Design the elbow of a 6 kg welding robot, which joins the J3 and J4 drives. Measure from the J3 axis in the midplane: x forward, y left, z up. The J3 reducer seats at y = −22 (123 mm pilot, sixteen M6 on 134 mm), and its motor at y = 32 (95 mm pilot, four M6 on 115 mm). The J4 gear faces forward at x = 168, z = 125 (85 mm pilot, twelve M4 on 102 mm). Its 60 mm square motor lies parallel, 73 mm to the right, and needs 3 mm of travel for belt tension. A wire feeder's seat bolts on at z = 186 by four M8, at x = −8 and 46, y = ±28, and loads it with 100 N. J3 peaks at 412 N·m. Two cable bundles enter from the right, amid spatter. The shop bores only up to 100 mm; it makes 1,500 a year.

Two drives at right angles, a belt and a cable space call for a hollow casting, and the elbow is carried by the arm, so it should be light. It is A356, sand-cast on its side round two cores, treated to T6, machined from six sides and painted.

A drum of 84 mm radius surrounds the J3 reducer. The room for its flange is 147 mm in diameter, which leaves about 9 mm of wall after draft. At peak torque each M6 takes 412 / 0.067 / 16 = 384 N, which friction carries.

The 123 mm seat is too large to bore, so it is finish-milled. A 36 mm datum bore is cut with it. After the casting is turned over, the motor's pilot is cut about that bore, which keeps motor and reducer in line.

The side box is open to the right for belt, motor and harness. Two pads guide the J4 motor's bracket, and 8.5 mm holes in the front wall let its M5 screws move 1.5 mm each way.

CAD program (CadQuery, mm):

```python
"""Elbow housing."""

import math
import cadquery as cq

X, Y, Z = cq.Vector(1, 0, 0), cq.Vector(0, 1, 0), cq.Vector(0, 0, 1)
PITCH = {3: 0.5, 4: 0.7, 5: 0.8, 6: 1, 8: 1.25, 10: 1.5, 12: 1.75}
CLEARANCE = {3: 3.4, 4: 4.5, 5: 5.5, 6: 6.6, 8: 9, 10: 11, 12: 13.5, 16: 18}
COUNTERBORE = {3: 6, 4: 8, 5: 10, 6: 11, 8: 15, 10: 18}
DRAFT = 1.2  # degrees, on sand castings
STOCK = 3  # left on cast faces that are machined


class Cut:
    """A machined feature. It goes in from its spots against `out`; a pass is the floor that a cutter leaves along them."""

    def __init__(self, name, kind, spots, out, d, depth, lead=0, fine=0):
        self.name = name
        self.kind = kind  # drill, tap, ream, bore or pass
        self.spots = spots
        self.out = out
        self.d = d
        self.depth = depth
        self.lead = lead  # chamfer at the mouth of a seat
        self.fine = fine  # pitch of a thread that isn't coarse

    def pitch(self):
        return self.fine or PITCH[self.d]

    def moved(self, place):
        spots = [place.toWorldCoords(p) for p in self.spots]
        return Cut(self.name, self.kind, spots, way(place, self.out), self.d, self.depth, self.lead, self.fine)


class Bolts:
    """Like screws, their heads or washers on `seats`, that pass through `grip` of metal into a thread."""

    def __init__(self, name, size, length, seats, out, grip, sunk=0):
        self.name = name
        self.size = size
        self.length = length
        self.seats = seats
        self.out = out
        self.grip = grip
        self.sunk = sunk

    def moved(self, place):
        seats = [place.toWorldCoords(p) for p in self.seats]
        return Bolts(self.name, self.size, self.length, seats, way(place, self.out), self.grip, self.sunk)

    def through(self):
        sunk = [Cut(f"{self.name} counterbores", "bore", shifted(self.seats, self.out * self.sunk), self.out, COUNTERBORE[self.size], self.sunk)] if self.sunk else []
        return sunk + [Cut(f"{self.name} holes", "drill", self.seats, self.out, CLEARANCE[self.size], self.grip + 0.5)]

    def tapped(self, wall=0):
        depth = max(self.length - self.grip, wall + 0.5) + 2 * PITCH[self.size]
        return [Cut(f"{self.name} threads", "tap", shifted(self.seats, self.out * -self.grip), self.out, self.size, depth)]


def way(place, direction):
    return place.toWorldCoords(direction) - place.origin


def frame(origin, z_dir, x_dir):
    return cq.Plane(origin=origin, xDir=x_dir, normal=z_dir)


def shifted(points, by):
    return [p + by for p in points]


def polar(radius, degrees, z=0):
    return cq.Vector(radius * math.cos(math.radians(degrees)), radius * math.sin(math.radians(degrees)), z)


def ring(circle, count, z, first=0):
    return [polar(circle / 2, first + 360 * k / count, z) for k in range(count)]


def grid(us, vs):
    return [(u, v) for u in us for v in vs]


def on_x(x, spots):
    return [cq.Vector(x, y, z) for y, z in spots]


def on_y(y, spots):
    return [cq.Vector(x, y, z) for x, z in spots]


def on_z(z, spots):
    return [cq.Vector(x, y, z) for x, y in spots]


def moved(cuts, place):
    return [cut.moved(place) for cut in cuts]


def side(y):
    """The plane across a joint's axis at y, seen from the robot's right."""
    return frame((0, y, 0), Y * -1, X)


def outline(plane, points, radius=0):
    """A polygon with round corners; a third number at a point is its own radius."""
    sketch = cq.Workplane(plane)
    corners = [cq.Vector(p[0], p[1], 0) for p in points]
    for k, corner in enumerate(corners):
        r = (*points[k], radius)[2]
        a = (corners[k - 1] - corner).normalized()
        b = (corners[(k + 1) % len(corners)] - corner).normalized()
        half = a.getAngle(b) / 2
        start, end = corner + a * (r / math.tan(half)), corner + b * (r / math.tan(half))
        sketch = sketch.lineTo(start.x, start.y) if k else sketch.moveTo(start.x, start.y)
        if r:
            middle = corner + (a + b).normalized() * (r / math.sin(half) - r)
            sketch = sketch.threePointArc((middle.x, middle.y), (end.x, end.y))
    return sketch.close()


def oblong(plane, u0, u1, v0, v1, radius=0):
    return outline(plane, [(u0, v0), (u1, v0), (u1, v1), (u0, v1)], radius)


def pilot(cut):
    """Diameter and full depth of the drill under a hole."""
    if cut.kind == "tap":
        return round(cut.d - cut.pitch() + 0.01, 1), cut.depth + 2 * cut.pitch()
    return (round(cut.d - 0.2, 1), cut.depth + 1) if cut.kind == "ream" else (cut.d, cut.depth)


def swept(cut):
    """The room that a machined feature takes out."""
    if cut.kind == "pass":
        track = cq.Workplane()
        for a, b in zip(cut.spots, cut.spots[1:]):
            floor = frame((a + b) * 0.5, cut.out, b - a)
            track = track.union(cq.Workplane(floor).slot2D((b - a).Length + cut.d, cut.d).extrude(cut.depth))
        return track.solids().vals()
    r = cut.d / 2
    profile = [(0, 0), (r + cut.lead, 0)] + [(r, -cut.lead)] * bool(cut.lead) + [(r, -cut.depth)]
    if cut.kind == "bore":
        profile.append((0, -cut.depth))
    else:
        d, depth = pilot(cut)
        profile += [(d / 2, -cut.depth), (d / 2, -depth)] * (d < cut.d) + [(0, -depth - d / 2 * math.tan(math.radians(20)))]
    tool = cq.Workplane("XZ").polyline(profile).close().revolve(360, (0, 0, 0), (0, 1, 0)).val()
    return [tool.moved(cq.Location(cq.Plane(origin=p, normal=cut.out))) for p in cut.spots]


ELBOW_RISE = 125

J3_MOTOR_SPIGOT, J3_MOTOR_CIRCLE, J3_MOTOR_FLANGE = 95, 115, 10
J3_FLANGE = 145
J3_SPIGOT = 123
J3_SEAT = 26
J3_FLANGE_TO = 46
J3_MOTOR_Z = -28
J3_SEAL = (30, 45, 7)
J3_CASE_BOLTS = Bolts("J3 case", 6, 30, ring(134, 16, J3_FLANGE_TO, 11.25), Z, J3_FLANGE_TO - J3_SEAT)
J3_MOTOR_BOLTS = Bolts("J3 motor", 6, 20, ring(J3_MOTOR_CIRCLE, 4, J3_MOTOR_Z - J3_MOTOR_FLANGE, 45), Z * -1, J3_MOTOR_FLANGE)
J3_UNIT = frame((0, 4, 0), Y * -1, Z * -1)
PLUG = 10
PLUG_PITCH = 1
PLUG_LENGTH = 8
PLUG_SPOT_FACE = 18
MARK_LENGTH = 24
MARK_THICK = 1.5
MARK_BOLTS = Bolts("zero mark", 3, 6, on_z(MARK_THICK, [(-7.5, 0), (7.5, 0)]), Z, MARK_THICK)
COVER_THICK = 2  # covers and lids are bedded in liquid gasket
CLAMP_LEG = 10
ARM_SADDLE = (21, 12)
NOTCH = (44, 50, 12)  # where the harness leaves a housing


def clamp_bolts(width, wall, length=12, sunk=0):
    """Screws through a wall into the legs of a clamp that stands on z = 0 over a bundle along y."""
    return Bolts("clamp", 4, length, on_z(-wall, [(s * (width + CLAMP_LEG) / 2, 0) for s in (-1, 1)]), Z * -1, wall, sunk)


J4_CENTRES = 73
ELBOW_FRONT, ELBOW_RIGHT, ELBOW_LEFT, ELBOW_PAD_Z = 168, -147, 66, 186
ELBOW_SIDE = [(-62, 178), (-62, 124), (18, 75), (100, 53), (151, 57), (151, 180)]
ELBOW_SHOULDER = [(-64, 181), (-64, 123), (17, 73.5), (100, 51), (169, 55), (169, 190)]
ELBOW_SHOULDER_Y = -88
ELBOW_MIDDLE = [(-66, 183), (-66, 121.5), (16, 71.5), (100, 49), (171, 53), (171, 192)]
ELBOW_LEFT_SIDE = [(-62, 180), (-62, 124), (18, 80), (100, 78), (160, 82), (160, 178)]
ELBOW_INSIDE = [(-53, 170), (-53, 129), (22, 82), (101, 62), (142, 65), (142, 170)]
ELBOW_WEB = [(56, -58), (148, 60), (148, 110), (-58, 128), (-79, 8)]
ELBOW_DRUM_R, ELBOW_DRUM_Y, NOSE_R = 84, (-56, 35), 73
ELBOW_COVER_AT = side(ELBOW_RIGHT)
ELBOW_COVER_BOLTS = Bolts("elbow cover", 5, 12, on_z(COVER_THICK, [(-51, 167), (-50, 131), (140, 169), (141, 67)]), Z, COVER_THICK)
ELBOW_HARNESS_SLANT = math.radians(20)
NOTCH_AT = frame(
    (42, ELBOW_RIGHT, 94),
    (-math.sin(ELBOW_HARNESS_SLANT), 0, -math.cos(ELBOW_HARNESS_SLANT)),
    (math.cos(ELBOW_HARNESS_SLANT), 0, -math.sin(ELBOW_HARNESS_SLANT)),
)
ROOF_CLAMP = frame((-6, -36, ELBOW_INSIDE[0][1]), Z * -1, X)  # screwed from above, under the feeder's seat
ROOF_CLAMP_BOLTS = clamp_bolts(ARM_SADDLE[0], ELBOW_PAD_Z - ELBOW_INSIDE[0][1] - 5, 20, sunk=5)
HATCH_AT = frame((0, ELBOW_LEFT, 143), Y, X * -1)
HATCH_WINDOW = (64, 36)
HATCH_BOLTS = Bolts("hatch", 4, 10, on_z(COVER_THICK, grid((-39, 39), (-16, 16))), Z, COVER_THICK)
J4_SEAT = frame((ELBOW_FRONT, 0, ELBOW_RISE), X, Y)  # hollow strain-wave gear, size 25: its flange on z = 0
J4_SPIGOT = 85
J4_FLANGE_THICK = 22
J4_CASE_BOLTS = Bolts("J4 gear", 4, 30, ring(102, 12, J4_FLANGE_THICK, 15), Z, J4_FLANGE_THICK)
J4_MOTOR_X = 113
J4_MOTOR_AT = frame((J4_MOTOR_X, -J4_CENTRES, ELBOW_RISE), X, Y * -1)
BRACKET_THICK, BRACKET_HALF, BRACKET_PAD_Y, BRACKET_PAD_GAP = 12, 36, (-106, -66), 21.5
BRACKET_WALL = ELBOW_FRONT - J4_MOTOR_X
BRACKET_BOLTS = Bolts("motor bracket", 5, 55, on_z(BRACKET_WALL, grid([8], (-30, 30))), Z, BRACKET_WALL - BRACKET_THICK)
TENSION = 3  # travel of the motors that tensions the belts
ELBOW_MARK = frame((ELBOW_FRONT, -76, ELBOW_RISE), X, Z)
DRUM_MARK = frame((2.5 - ELBOW_DRUM_R, -48, 0), X * -1, Z * -1)
ELBOW_PLUG = frame((0, 12, 2 - ELBOW_DRUM_R), Z * -1, X)
SEAT_X, SEAT_HALF = (-28, 60), 42
SEAT_BOLTS = Bolts("feeder pad", 8, 20, on_z(ELBOW_PAD_Z + 7, grid((-8, 46), (-28, 28))), Z, 7)
ELBOW_CUTS = [
    Cut("side cover face", "pass", on_y(ELBOW_RIGHT, [(-75, 150), (165, 150), (165, 82), (-75, 82)]), Y * -1, 80, 5),
    Cut("hatch face", "pass", on_y(ELBOW_LEFT, [(-70, 143), (48, 143)]), Y, 63, 4),
    Cut("J4 face", "pass", on_x(ELBOW_FRONT, [(-110, 86), (80, 86), (80, 162), (-110, 162)]), X, 80, 7),
    Cut("feeder pad", "pass", on_z(ELBOW_PAD_Z, [(-10, -60), (-10, 60), (38, 60), (38, -60)]), Z, 63, 6),
    *moved([
        Cut("J3 case room", "bore", [Z * 61], Z, J3_FLANGE + 2, 61 - J3_SEAT),
        Cut("J3 seat", "bore", [Z * J3_SEAT], Z, J3_SPIGOT, J3_SEAT + 2, lead=1),
        Cut("datum bore", "bore", [Z * -2], Z, 36, 24),
        Cut("seal seat", "bore", [Z * -2], Z, J3_SEAL[1], J3_SEAL[2], lead=1),
        Cut("motor face", "bore", [Z * (J3_MOTOR_Z - 4)], Z * -1, 142, 4),
        Cut("motor seat", "bore", [Z * J3_MOTOR_Z], Z * -1, J3_MOTOR_SPIGOT, 5, lead=1),
        Cut("grease link", "drill", [cq.Vector(56, 0, -2)], Z, 8.5, 8),
        *J3_CASE_BOLTS.tapped(), *J3_MOTOR_BOLTS.tapped()], J3_UNIT),
    *moved([Cut("J4 seat", "bore", [cq.Vector(0, 0, 0)], Z, J4_SPIGOT, 27, lead=1), *J4_CASE_BOLTS.tapped()], J4_SEAT),
    Cut("bracket pads", "pass", [cq.Vector(J4_MOTOR_X + BRACKET_THICK - 8, BRACKET_PAD_Y[1] + 1, ELBOW_RISE + s * BRACKET_HALF) for s in (-1, 1)], Y * -1, 16, BRACKET_PAD_Y[1] - BRACKET_PAD_Y[0] + 2),
    Cut("motor bracket holes", "drill", BRACKET_BOLTS.moved(J4_MOTOR_AT).seats, X, CLEARANCE[BRACKET_BOLTS.size] + TENSION, BRACKET_BOLTS.grip + 0.5),
    *ELBOW_COVER_BOLTS.moved(ELBOW_COVER_AT).tapped(),
    *HATCH_BOLTS.moved(HATCH_AT).tapped(9),
    *SEAT_BOLTS.tapped(16),
    *ROOF_CLAMP_BOLTS.moved(ROOF_CLAMP).through(),
    *moved([
        Cut("plug spot face", "bore", [Z * 4], Z, PLUG_SPOT_FACE, 4),
        Cut("grease way", "drill", [cq.Vector(0, 0, 0)], Z, 8.5, 26),
        Cut("grease plug thread", "tap", [cq.Vector(0, 0, 0)], Z, PLUG, PLUG_LENGTH + 3, fine=PLUG_PITCH)], ELBOW_PLUG),
    # Two holes in a machined side face, which set the casting on the fixture's pins when it is turned over
    Cut("tooling holes", "ream", on_y(ELBOW_RIGHT, [(-57.5, 149), (146.5, 149)]), Y * -1, 5, 6),
    *MARK_BOLTS.moved(ELBOW_MARK).tapped(),
    *moved([
        Cut("zero mark flat", "pass", [cq.Vector(s * MARK_LENGTH / 2, -5, 5) for s in (-1, 1)], Y, 10, 14),
        *MARK_BOLTS.tapped()], DRUM_MARK),
]


def elbow_skin():
    stations = [(ELBOW_RIGHT - STOCK, ELBOW_SIDE, 11), (ELBOW_SHOULDER_Y, ELBOW_SHOULDER, 12), (0, ELBOW_MIDDLE, 13), (ELBOW_LEFT + STOCK, ELBOW_LEFT_SIDE, 16)]
    skin = cq.Workplane(obj=cq.Solid.makeLoft([outline(side(y), points, radius).val() for y, points, radius in stations], True))
    drum = outline(
        frame((0, 0, 0), X * -1, Z),
        [(0, ELBOW_DRUM_Y[0]), (ELBOW_DRUM_R - 1.2, ELBOW_DRUM_Y[0], 2), (ELBOW_DRUM_R, 0), (ELBOW_DRUM_R - 0.8, ELBOW_DRUM_Y[1], 10), (0, ELBOW_DRUM_Y[1])],
    ).revolve(360, (0, 0, 0), (0, 1, 0))
    skin = skin.union(drum)
    for reach, end in ((-ELBOW_DRUM_Y[0] - 3, "<Y"), (6 - ELBOW_DRUM_Y[1], ">Y")):
        skin = skin.union(outline(side(0), ELBOW_WEB, 10).extrude(reach, taper=2).faces(end).edges().fillet(6))
    nose = outline(
        frame((ELBOW_FRONT, 0, ELBOW_RISE), Z, Y * -1),
        [(0, -76), (NOSE_R - 12, -76), (NOSE_R, -50, 30), (NOSE_R, 2), (38, 5.5), (0, 5.5)],
    ).revolve(360, (0, 0, 0), (0, 1, 0))
    skin = skin.union(nose)
    for reach in (SEAT_HALF + 3, -SEAT_HALF - 3):
        skin = skin.union(oblong(side(0), SEAT_X[0] - 4, SEAT_X[1] + 4, 174, ELBOW_PAD_Z + 4, 3).extrude(reach, taper=DRAFT))
    return skin


def elbow_room():
    pad = J4_MOTOR_X + BRACKET_THICK - STOCK
    room = (
        outline(side(20), ELBOW_INSIDE, 6).extrude(20 + STOCK - ELBOW_RIGHT)
        .union(outline(side(20), [ELBOW_INSIDE[0], ELBOW_INSIDE[1], (22, 88), (142, 88), ELBOW_INSIDE[-1]], 6).extrude(29 - ELBOW_LEFT))
        .cut(cq.Workplane(frame((0, -64, 0), Y, X)).circle(ELBOW_DRUM_R).extrude(100))
        .cut(cq.Workplane(side(ELBOW_RIGHT + 20)).pushPoints([(p.x, p.y) for p in ELBOW_COVER_BOLTS.seats]).circle(8).extrude(30))
    )
    for z0, z1 in ((ELBOW_RISE - BRACKET_HALF - 2, ELBOW_RISE - BRACKET_PAD_GAP), (ELBOW_RISE + BRACKET_PAD_GAP, ELBOW_PAD_Z)):
        room = room.cut(oblong(side(BRACKET_PAD_Y[1]), pad, 150, z0, z1, 2).extrude(BRACKET_PAD_Y[1] - BRACKET_PAD_Y[0]))
    hatch = cq.Workplane(HATCH_AT).workplane(offset=STOCK).rect(*HATCH_WINDOW).extrude(-16).edges("|Y").fillet(8)
    bore = cq.Workplane(J4_SEAT).workplane(offset=-28).circle(38).extrude(33.5)
    width, height, radius = NOTCH
    notch = oblong(NOTCH_AT, -width / 2, width / 2, -height / 2, height / 2, radius).extrude(36)  # notch for the harness
    return room.union(hatch).union(bore).union(notch)


def drum_room():
    return outline(
        frame(J3_UNIT.origin, X * -1, Z * -1),
        [(0, 60), (70, 60), (70, J3_SEAT + STOCK), (58, J3_SEAT + STOCK), (58, 1, 3), (14, 1), (14, J3_MOTOR_Z - STOCK), (0, J3_MOTOR_Z - STOCK)],
    ).revolve(360, (0, 0, 0), (0, 1, 0))


housing = elbow_skin().cut(elbow_room()).cut(drum_room())
result = housing.cut(cq.Workplane().newObject([room for cut in ELBOW_CUTS for room in swept(cut)]))
```
